We want a small camera housing on top of a robot's wrist, looking forward over the gripper.

Datum: the wrist's flat top face, at the pod's centre; x forward, y up; mm.

- The wrist has M3 threads at x = −28 and 28 on the centre line, and an 8.5 cable hole at x = −13. The flat is 55 wide.
- The camera is a bullet type, 19 across and 24 long, with its lead leaving at the back. Its axis must lie at y = 27 to see past the gripper.
- A separate 3 thick front plate, 36 high and 42 wide, centred on that axis, holds the camera. It has M2.5 screws 18 either side of the axis. Its front lies at x = 22.

The arm swings the pod into rubble now and then. Rain and dust. Make 300 a year.

The pod stands exposed on the wrist, so I want thick walls and few joints: one block of 6061-T6. The outline is milled from the side, and the camera's room is hollowed from the front.

The room is 28 mm high, 30 wide and 38 deep. It takes the 24 mm camera and leaves space behind it for the lead to turn down. An 8.5 mm hole at x = −13 leads the cable through the floor to the wrist, so none of it shows outside. The corners have a 6.5 mm radius, which lets a stout cutter reach the bottom.

The side walls are 6 mm thick because the front plate's M2.5 threads run in them, 8 mm deep. The back wall is 3 mm.

Flanges 3 mm thick stick out 11 mm or more in front and behind for the two M3 screws, which stay reachable from above. They meet the walls in a 3 mm radius, milled with a 6 mm cutter from both sides, because a cutter from the side can't make sharp inner corners, and a blow from rubble could start a crack there. The rear radius ends at x = −25, just short of the screw's head. The top rear edge is cut off by 6 mm; the wall there is down to 1.4 mm, its thinnest.

The part in build123d (millimetres):

```python
"""Camera pod. Stands on y = 0 and looks along x."""

from build123d import *

CLEAR = {2: 2.4, 2.5: 2.9, 3: 3.4, 4: 4.5, 5: 5.5, 6: 6.6}  # ISO 273 clearance holes
POD = (44, 36, 42)
POD_RISE = 27
POD_SCREW_X = 28
POD_CABLE_X = -13
BEZEL_SCREW_Z = 18
SUB = Mode.SUBTRACT
ALONG_X = Plane.YZ  # sketch y, z; extrude along x
ALONG_Y = Plane.ZX  # sketch z, x; extrude along y


def shifted(points, by):
    return [(x + by[0], y + by[1]) for x, y in points]


def prism(sketch, z0, z1, plane=Plane.XY, mode=Mode.ADD):
    """Extrudes a sketch between two heights over a plane."""
    extrude(plane.offset(z0) * sketch, amount=z1 - z0, dir=plane.z_dir, mode=mode)


def rectangle(xs, ys, radius=0):
    with BuildSketch() as sketch:
        with Locations((sum(xs) / 2, sum(ys) / 2)):
            Rectangle(xs[1] - xs[0], ys[1] - ys[0])
        if radius:
            fillet(sketch.vertices(), radius)
    return sketch.sketch


def outline(points, radius=0):
    with BuildSketch() as sketch:
        with BuildLine():
            Polyline(*points, close=True)
        make_face()
        if radius:
            fillet(sketch.vertices(), radius)
    return sketch.sketch


def both(half):
    return -half, half


def block(xs, ys, zs, radius=0, plane=Plane.XY, mode=Mode.ADD):
    prism(rectangle(xs, ys, radius), *zs, plane, mode)


def boss(d, z0, z1, at=((0, 0),), plane=Plane.XY, mode=Mode.ADD):
    with BuildSketch() as sketch:
        with Locations(*at):
            Circle(d / 2)
    prism(sketch.sketch, z0, z1, plane, mode)


def holes(d, z0, z1, at=((0, 0),), plane=Plane.XY):
    boss(d, z0, z1, at, plane, SUB)


POD_SCREWS = [(0, -POD_SCREW_X), (0, POD_SCREW_X)]  # z, x
POD_BEZEL_SCREWS = [(0, -BEZEL_SCREW_Z), (0, BEZEL_SCREW_Z)]

x, low, high, half = POD[0] / 2, POD_RISE - POD[1] / 2, POD_RISE + POD[1] / 2, POD[2] / 2
foot = POD_SCREW_X + 5
with BuildPart() as pod:
    with BuildSketch(mode=Mode.PRIVATE) as side:
        add(outline([(-foot, 0), (foot, 0), (foot, 3), (x - 3, 3), (x - 3, high), (6 - x, high), (-x, high - 6), (-x, 3), (-foot, 3)]))
        fillet([v for v in side.vertices() if v.Y < low and abs(v.X) < POD_SCREW_X], 3)  # where the flanges meet the walls
    prism(side.sketch, -half, half)
    block((low + 3, high - 5), both(half - 6), (3 - x, x), 6.5, ALONG_X, SUB)
    holes(2.5, x - 11, x, shifted(POD_BEZEL_SCREWS, (POD_RISE, 0)), ALONG_X)
    holes(CLEAR[3], 0, 3, POD_SCREWS, ALONG_Y)
    holes(8.5, 0, low + 4, [(0, POD_CABLE_X)], ALONG_Y)

result = pod.part
```
